Each year 1,000 switchboards need a common neutral conductor for 1200 A, to which an electrician connects eighteen feeders from the front. Measured from the cabinet's centre line and the floor, it is carried by two insulators with M10 threads at X 300, at heights of 559.5 and 1746.9 mm, and its supply lug, with two M12 bolts on a NEMA pad, sits at X 300 at 1805.6 and 1850, with the lug's body starting at 1872. The feeders' one-hole M8 lugs point to the right into a cable gutter, and between the breakers and the front frame a driver passes only from X 290 to 328; a fault through a breaker can send an estimated 56 kA peak along the conductor, while the nearest phase carries the same current at X 89.

One straight bar can join supply lug, insulators and all feeders, so I saw it from 80 × 10 mm copper and drill it in a jig. At 1200 A it carries 1200 / 800 = 1.5 A/mm².

Its broad face looks forward, which puts the fault force on its stiff way. The phase is 211 mm off, so the force is 0.2 × 56² / 211 = 3 N/mm. Over the 1187 mm between insulators this bends the bar with 3 × 1187² / 8 / 10,667 = 50 MPa, little for copper.

The eighteen feeder holes are tapped M8. The 10 mm thickness gives eight turns of thread, so nobody has to hold a nut behind the bar. They stand in one column 50 mm apart, from 800 to 1650 mm above the floor. The column is 9 mm off the bar's middle, at X 309, halfway across the driver's gap.

The lug holes are 14.3 mm at 44.45 mm, the upper one 20 mm from the end. The joints are silver plated.

The model, in build123d:

```python
"""Neutral bar. Runs behind the right breakers' load ends, with a tapped hole for each circuit's lug; the lugs point into the gutter. From the middle of its face at the lower end."""

from dataclasses import dataclass
from math import cos, radians, tan
from build123d import *

HEIGHT = 2286
TAP_8 = 8
CLEAR_10 = 11
UNIT = 1.375 * 25.4  # mounting unit X
ROWS_TOP, ROW_UNITS = 1712, 32
ROWS_BOTTOM = ROWS_TOP - ROW_UNITS * UNIT
CROSS_Z = (ROWS_BOTTOM - UNIT, ROWS_TOP + UNIT)
BARRIER_WALL = 2.5
BAR_Z = (560, 1870)
NEMA_D, NEMA_PITCH, NEMA_END = 14.3, 44.45, 20  # NEMA two-hole pad
LUG_BOLT_Z = (BAR_Z[1] - NEMA_END, BAR_Z[1] - NEMA_END - NEMA_PITCH)
NEUTRAL_X = 300
NEUTRAL_W = 80
NEUTRAL_T = 10
NEUTRAL_BOTTOM = 535
NEUTRAL_TAP_X, NEUTRAL_TAP_Z, NEUTRAL_PITCH = 309, 1650, 50  # the feeders' holes, from the top: a driver reaches them between bracket and trim rail
END_Z = 80
LAP_PLAY = 0.2
STEM_T = 3
TERMINAL_X = -93
LATCH_AT = (48, 67)
UNLATCH = 15
PADDLE_T = 3


@dataclass(frozen=True)
class Frame:
    """The sizes in which the two breakers differ."""
    name: str
    amps: int
    rows: int
    units: int  # row height in mounting units
    handle_x: float  # from the board's centre line
    face: tuple  # X from, X to, width of what shows in the window
    escutcheon: tuple  # likewise
    grip: tuple  # thickness, width, radius of the handle's tip
    plug_at: tuple
    button: tuple  # X, Y, diameter
    centre_screw: tuple  # Y and thread of the row plate's middle screws
    width: float
    pitch: float
    shoulder_end: float
    load_end: float
    strap_w: float
    channel_w: float  # round the line terminal and its two vents
    chute_w: float
    load_w: float
    lug: tuple  # length, width, cable bore
    lug_top: float  # so far under the case's joint that 13 of creepage lie between it and the mounting screws
    mount: tuple  # thread, length, seat of the mounting screws
    ropes: int  # in each braid

    @property
    def poles(self):
        return (-self.pitch, 0, self.pitch)

    @property
    def walls(self):
        return (-self.pitch / 2, self.pitch / 2)

    @property
    def fins(self):
        end = (self.units * UNIT - BARRIER_WALL) / 2 - LAP_PLAY
        return (-end, *self.walls, end)

    @property
    def lug_x(self):
        return self.load_end - 5 - self.lug[0] / 2

    @property
    def case_screws(self):
        return [(x, y) for x in (TERMINAL_X, self.shoulder_end + 6) for y in self.walls]

    @property
    def button_travel(self):
        return unlatching(LATCH_AT[0] - self.button[0] - STEM_T / 2)


LARGE = Frame("Large", 250, rows=5, units=4, handle_x=135, face=(-43.5, 89.5, 121), escutcheon=(-42.5, 46, 46), grip=(14, 23, 77),
              plug_at=(65, 17), button=(34, 35, 10), centre_screw=(23, 3.5), width=138, pitch=46, shoulder_end=104, load_end=151,
              strap_w=28, channel_w=30.4, chute_w=35, load_w=22, lug=(28, 28, 19), lug_top=44, mount=(5, 90, END_Z), ropes=6)
SMALL = Frame("Small", 150, rows=4, units=3, handle_x=128, face=(-36.5, 57.5, 88), escutcheon=(-35.5, 36, 26), grip=(7, 12, 71),
              plug_at=(46, 30.5), button=(20, 25, 6), centre_screw=(35, 4.8), width=103, pitch=35, shoulder_end=90, load_end=124,
              strap_w=18, channel_w=26.4, chute_w=24, load_w=14, lug=(22, 20, 13), lug_top=42, mount=(4, 70, 62), ropes=4)
FRAMES = (LARGE, SMALL)
ROW_FRAMES = [f for f in FRAMES for _ in range(f.rows)]
ROWS = [(f, ROWS_TOP - UNIT * (sum(g.units for g in ROW_FRAMES[:k]) + f.units / 2)) for k, f in enumerate(ROW_FRAMES)]


def unlatching(lever):
    """The stroke of an edge that turns the latch by one of its arms, so far from the axis."""
    return lever * tan(radians(UNLATCH)) - PADDLE_T / 2 * (1 / cos(radians(UNLATCH)) - 1)


CUT = Mode.SUBTRACT


def circles(plane, spots, d):
    with BuildSketch(plane) as pattern:
        with Locations(*spots):
            Circle(d / 2)
    return pattern.sketch


def across(sketch, length, mode=Mode.ADD, draft=0):
    """Extrudes a sketch evenly to both sides of its plane."""
    extrude(sketch, amount=length / 2, both=True, taper=draft, mode=mode)


def pierce(sketch):
    """Cuts a sketch through all."""
    across(sketch, 2 * HEIGHT, CUT)


with BuildPart() as bar:
    Box(NEUTRAL_W, NEUTRAL_T, BAR_Z[1] - NEUTRAL_BOTTOM, align=(Align.CENTER, Align.MIN, Align.MIN))
    pierce(circles(Plane.XZ, [(0, z - NEUTRAL_BOTTOM) for z in CROSS_Z], CLEAR_10))
    pierce(circles(Plane.XZ, [(0, z - NEUTRAL_BOTTOM) for z in LUG_BOLT_Z], NEMA_D))
    pierce(circles(Plane.XZ, [(NEUTRAL_TAP_X - NEUTRAL_X, NEUTRAL_TAP_Z - k * NEUTRAL_PITCH - NEUTRAL_BOTTOM) for k in range(2 * len(ROWS))], TAP_8))

result = bar.part
```
